Design the seat on which a microscope eyepiece rests, at the top of its tube. Depths are from the tube's end.

- Tube: 33 mm outside, 30 mm bore, with an external M33 x 0.5 thread for 4.6 mm. A sawn slit from 5.1 to 5.5 mm deep should be hidden.
- The eyepiece's flange, 33.5 or 34.5 mm in diameter, must rest 2.5 mm above the tube's end. Its 29.95 mm barrel is centred by the tube alone.
- Some eyepieces carry a key, an M2 set screw with chamfered ends, centred 1.35 mm below the flange and reaching 16.15 mm from the axis. It drops in with the eyepiece and must then stop it from turning against 20 N. It should not show.
- The neighbouring tube limits the outside diameter to 46 mm.
- Fingers touch it daily, so the surface must wear well.
- Two per instrument, 800 a year.

Daily handling and a fine thread point to brass, turned from bar and nickel plated.

The ring is 8 mm high: a 2.5 mm lip that lies on the tube's end, and a 5.5 mm threaded skirt that just covers the slit. A relief 0.9 mm long under the lip lets the thread finish, so the lip seats flat. The hole through the lip is 30.4 mm, which keeps it off the barrel.

A keyway 2.38 mm wide runs through the lip to 16.65 mm from the axis. It stops inside the 34.5 mm crown, so it is closed outside and the flange covers it from above. Its round end leaves the key 0.5 mm of room on the centre line. At the key's end, 16.15 mm from the axis, the keyway is only 1.94 mm wide, but there the screw's chamfer has brought it down to about 1.5 mm. Where the screw reaches its full 2 mm, 0.25 mm further in, the keyway is 2.21 mm wide, so the key drops in.

Below the crown the ring is 36 mm in diameter, with 118 straight flutes to grip when it is screwed on. Locking varnish in the thread then keeps the key from unscrewing it. The crown's top edge is rounded 0.8 mm for the fingers.

The model, in FreeCAD:

```python
"""Tube ring. z = 0 is the seat of the eyepiece's flange, 2.5 mm above the tube's end."""

from math import radians, tan
import FreeCAD as App
import Part
from FreeCAD import Vector

TUBE_D = 33
TUBE_BORE = 30
RING_D, RING_H, RING_LIP, RING_CROWN, RING_CROWN_D = 36, 8, 2.5, 2.5, 34.5
KEYWAY_W = 2.381
KEYWAY_END = 16.65
FLUTES = 118
FLUTE_DEPTH = 0.68
FLUTE_FLANK = 25


def knurl(d, z0, z1, count, depth):
    """What the straight flutes of a grip take from a band of diameter d."""
    root, mouth = depth / 8, depth / 8 + 1.1 * depth * tan(radians(FLUTE_FLANK))
    r0 = d / 2 - depth
    r1 = r0 + 1.1 * depth
    outline = Part.makePolygon([
        Vector(r0, root, z0),
        Vector(r0, -root, z0),
        Vector(r1, -mouth, z0),
        Vector(r1, mouth, z0),
        Vector(r0, root, z0),
    ])
    flute = Part.Face(outline).extrude(Vector(0, 0, z1 - z0))
    return [flute.rotated(Vector(0, 0, 0), Vector(0, 0, 1), 360 * i / count) for i in range(count)]


def ring_blank():
    relief = Part.makeCylinder((TUBE_D + 0.1) / 2, 0.9, Vector(0, 0, -RING_LIP - 0.9))
    band = Part.makeCylinder(RING_D / 2, RING_H - RING_CROWN, Vector(0, 0, -RING_H))
    crown = Part.makeCylinder(RING_CROWN_D / 2, RING_CROWN, Vector(0, 0, -RING_CROWN))
    top_edges = [e for e in crown.Edges if all(abs(v.Z) < 1e-6 for v in e.Vertexes)]
    crown = crown.makeFillet(0.8, top_edges)
    bore = Part.makeCylinder((TUBE_BORE + 0.4) / 2, RING_H, Vector(0, 0, 0), Vector(0, 0, -1))
    tube = Part.makeCylinder(TUBE_D / 2, RING_H - RING_LIP, Vector(0, 0, -RING_H))
    return band.fuse(crown).cut(bore).cut(tube).cut(relief).removeSplitter()


# for the key of a focusing eyepiece
keyway_x = KEYWAY_END - KEYWAY_W / 2
keyway_tip = Part.Arc(
    Vector(keyway_x, -KEYWAY_W / 2, 0),
    Vector(KEYWAY_END, 0, 0),
    Vector(keyway_x, KEYWAY_W / 2, 0),
).toShape()
keyway_sides = Part.makePolygon([
    Vector(keyway_x, KEYWAY_W / 2, 0),
    Vector(0, KEYWAY_W / 2, 0),
    Vector(0, -KEYWAY_W / 2, 0),
    Vector(keyway_x, -KEYWAY_W / 2, 0),
])
keyway = Part.Face(Part.Wire([keyway_tip] + keyway_sides.Edges)).extrude(Vector(0, 0, -RING_LIP))

result = (
    ring_blank()
    .cut(knurl(RING_D, -RING_H, -RING_CROWN, FLUTES, FLUTE_DEPTH))
    .cut(keyway)
)
Part.show(result)
```
